Under this plate hangs a stepper motor with a 20 mm square face, a 15 mm pilot 1.5 mm high, and four M2 threads 3 mm deep, 8 mm each way from the shaft. Taking the shaft's axis and the motor's face as datum, two 6 mm spacers with M3 screws stand on the plate 15 mm to either side, the hub of a pinion with 7.2 mm pitch radius and 20 degree teeth begins 2.2 mm up, and a turning filter turret passes 12 mm from the axis, square to the line of the spacers. The motor weighs 0.7 N and gives 20 N mm at most; the instrument is used indoors and 200 are built a year.

Everything the plate meets is flat, so it is laser-cut from 5052-H32 sheet and drilled, with no bends. At 2 mm it is thicker than the 1.5 mm pilot, yet stays 0.2 mm below the pinion's hub. M2 x 4 screws then reach 2 mm into the motor's 3 mm threads. A plate of 1.9 mm would leave 0.3 mm below the hub, but that is not a stock thickness of this sheet, and 2 mm is.

The middle is 20.4 mm wide. Its edge lies 10.2 mm from the axis and clears the turret by 1.8 mm. Two rounded ears, 9 mm wide, reach out to the spacers, and their screw heads stay clear of the motor's sides. The load is small: 20 N mm across 30 mm is 0.7 N at each ear. The push of the pinion's teeth, 20 N mm / 7.2 mm / cos 20° = 3.0 N, adds 1.5 N, so an ear takes at most 2.2 N sideways.

The holes are 15.2 mm for the pilot, 2.4 mm for M2 and 3.3 mm for M3. Beside the pilot hole, 2.6 mm is left to the edge.

The part in build123d (millimetres):

```python
"""Motor plate."""

from build123d import *

MOTOR_W = 20
MOTOR_HOLES = 16
MOTOR_PILOT = 15
PLATE_T = 2
EAR_Y = 15
EAR_R = 4.5
HIGH = (Align.CENTER, Align.CENTER, Align.MAX)
CUT = Mode.SUBTRACT


def holes(plane, points, d, depth, sink=0):
    """Holes into the face that `plane` lies on; sink: the diameter of a 90 degree countersink."""
    with Locations(plane), Locations(*points):
        Cylinder(d / 2, depth, align=HIGH, mode=CUT)
        if sink:
            Cone(0, sink / 2, sink / 2, align=HIGH, mode=CUT)


def level(z):
    return Plane.XY.offset(z)


MOTOR_SCREWS = [(x * MOTOR_HOLES / 2, y * MOTOR_HOLES / 2) for x in (1, -1) for y in (1, -1)]

with BuildPart() as plate:
    with BuildSketch():
        RectangleRounded(MOTOR_W + 0.4, MOTOR_W + 2, 2.5)
        SlotCenterToCenter(2 * EAR_Y, 2 * EAR_R, rotation=90)
    extrude(amount=PLATE_T)
    holes(level(PLATE_T), [(0, 0)], MOTOR_PILOT + 0.2, PLATE_T)
    holes(level(PLATE_T), MOTOR_SCREWS, 2.4, PLATE_T)
    holes(level(PLATE_T), [(0, EAR_Y), (0, -EAR_Y)], 3.3, PLATE_T)

result = plate.part
```
